- Front of an upright 1791 mm case for a rack power strip; carries the outlets and display, and is part of the earth path.
- Datum: centreline, bottom end, front face; mm.
- Overall width 56. A channel 53 wide nests behind. Twenty M3 countersunk screws (head 5.2) enter its sides 9.5 behind the front, at heights 22, 192, 382, 571, 742, 1030, 1239, 1425, 1690, 1768.
- Six outlet bodies pass through, centred at 86.5, 264, 465.5, 643, 1134, 1311.5: each 49.2 × 103.6, then 39.6 wide up to 85.7 above centre. Their flanges lap the front.
- Display parts about height 876: 46.4 wide from −26 to 75.2; 37 wide from −94.5 to −38.5; two 6.4 bosses at (±20, −101.5).
- Press nut, shank 5.4, at (−17, 1778); tongue 16.2 × 1.2 at height 2.6.
- Any outlet body may be pulled forward with 100 N.
- 10,000 a year.

The cover has one section over its whole length, and 10,000 a year make 18 km of it. That suits DC01 coil, punched flat and then roll-formed; powder coating follows.

The sheet is 1.2 mm. Legs 15 mm deep put the side screws 5.5 mm from the edge. The countersinks are 5.2 mm across over 3.6 mm holes, so the heads lie flush and 0.4 mm of straight hole remains.

The outlet windows are 49.8 mm wide, 0.3 mm clear of the bodies on each side. Their edges stop 1.3 mm, just over a sheet's thickness, before the bends begin, which limits their distortion in rolling. The narrower opening for the upper body joins the same window, so one cut-out serves each bank.

The display gets two windows with 11 mm of steel left between them, and two 7 mm holes for the lowest bosses. That strip ties the sides together and leaves room to mount a board.

The model, in CadQuery:

```python
"""Front cover."""

import cadquery as cq

LENGTH = 1791
WIDTH = 56
SHEET, BEND_R = 1.2, 0.6  # sheet of cover and caps, and the radius inside their bends
COVER_DEPTH = 15  # to the seam on the side
SIDE_SCREW_Y, SIDE_SCREW_ZS = 9.5, (22, 192, 382, 571, 742, 1030, 1239, 1425, 1690, 1768)  # between banks and boards
SINK_D = 5.2
SINK_HOLE = 3.6
SLOT_W, SLOT_H, SLOT_Z = 17, 2, 2.6  # takes the bottom cap's tongue
EARTH_POINT = (-17, LENGTH - 13)
CLINCH_M4 = (4, 5.4, 7.9, 2)
BANK_ZS = [low + step for low in (86.5, 465.5, 1134) for step in (0, 177.5)]
FIT = 0.3
ROW, COLUMN, C19_Y = 34.5, 12.5, 70.5
C13_GROOVE = (22, 29.4, 6)
C19_GROOVE = (34.4, 26.4, 3)
C13_WALL = 1.1
C19_WALL = 2
LATCH_DEPTH = 1.5
BOSS_D = 6.4
BLOCK_WINDOW_W, BLOCK_WINDOW_H = (size + 2 * (reach + C13_WALL + FIT) for size, reach in zip(C13_GROOVE, (COLUMN, ROW + LATCH_DEPTH)))
C19_WINDOW_W, C19_WINDOW_H = (size + 2 * (wall + FIT) for size, wall in zip(C19_GROOVE, (LATCH_DEPTH + C13_WALL, C19_WALL)))
C19_WINDOW_TOP = C19_Y + C19_WINDOW_H / 2
DISPLAY_Z = 876
FASCIA_WINDOWS = [(47, -26.5, 76.5), (38, -95.5, -37.5)]  # width, from, to; the steel between them carries two posts
FASCIA_BOSSES = [(side * 20, y) for y in (72, 9, -101.5) for side in (-1, 1)]


def u_section(width, depth, t, r):
    """A rolled channel that stands on z = 0, with its web on y = 0 and its legs toward +y."""
    inside = (
        cq.Workplane("XY", origin=(0, t, 0))
        .box(width - 2 * t, depth, LENGTH, centered=(True, False, False))
        .edges("|Z and <Y")
        .fillet(r)
    )
    return (
        cq.Workplane("XY")
        .box(width, depth, LENGTH, centered=(True, False, False))
        .edges("|Z and <Y")
        .fillet(r + t)
        .cut(inside)
    )


def window(z, *steps):
    """The cutter of a window from its steps (width, from, to) about the level z."""
    right = [(width / 2, z + level) for width, *levels in steps for level in levels]
    corners = right + [(-x, level) for x, level in reversed(right)]
    return cq.Workplane("XZ").polyline(corners).close().extrude(-SHEET).edges("|Y").fillet(0.5)


WINDOWS = [*[window(z, (BLOCK_WINDOW_W, -BLOCK_WINDOW_H / 2, BLOCK_WINDOW_H / 2), (C19_WINDOW_W, BLOCK_WINDOW_H / 2, C19_WINDOW_TOP)) for z in BANK_ZS],
           *[window(DISPLAY_Z, opening) for opening in FASCIA_WINDOWS], window(SLOT_Z, (SLOT_W, -SLOT_H / 2, SLOT_H / 2))]
COVER_HOLES = [(EARTH_POINT, CLINCH_M4[1]), *[((x, DISPLAY_Z + y), BOSS_D + 2 * FIT) for x, y in FASCIA_BOSSES[-2:]]]

cover = u_section(WIDTH, COVER_DEPTH, SHEET, BEND_R)
for opening in WINDOWS:
    cover = cover.cut(opening)
for at, d in COVER_HOLES:
    cover = cover.cut(cq.Workplane("XZ").pushPoints([at]).circle(d / 2).extrude(-SHEET))

for side in (-1, 1):
    flank = cq.Workplane(cq.Plane(origin=(side * WIDTH / 2, 0, 0), xDir=(0, side, 0), normal=(side, 0, 0)))
    cover = (
        cover.copyWorkplane(flank)
        .pushPoints([(side * SIDE_SCREW_Y, z) for z in SIDE_SCREW_ZS])
        .cskHole(SINK_HOLE, SINK_D, 90, depth=SHEET)
    )

result = cover
```
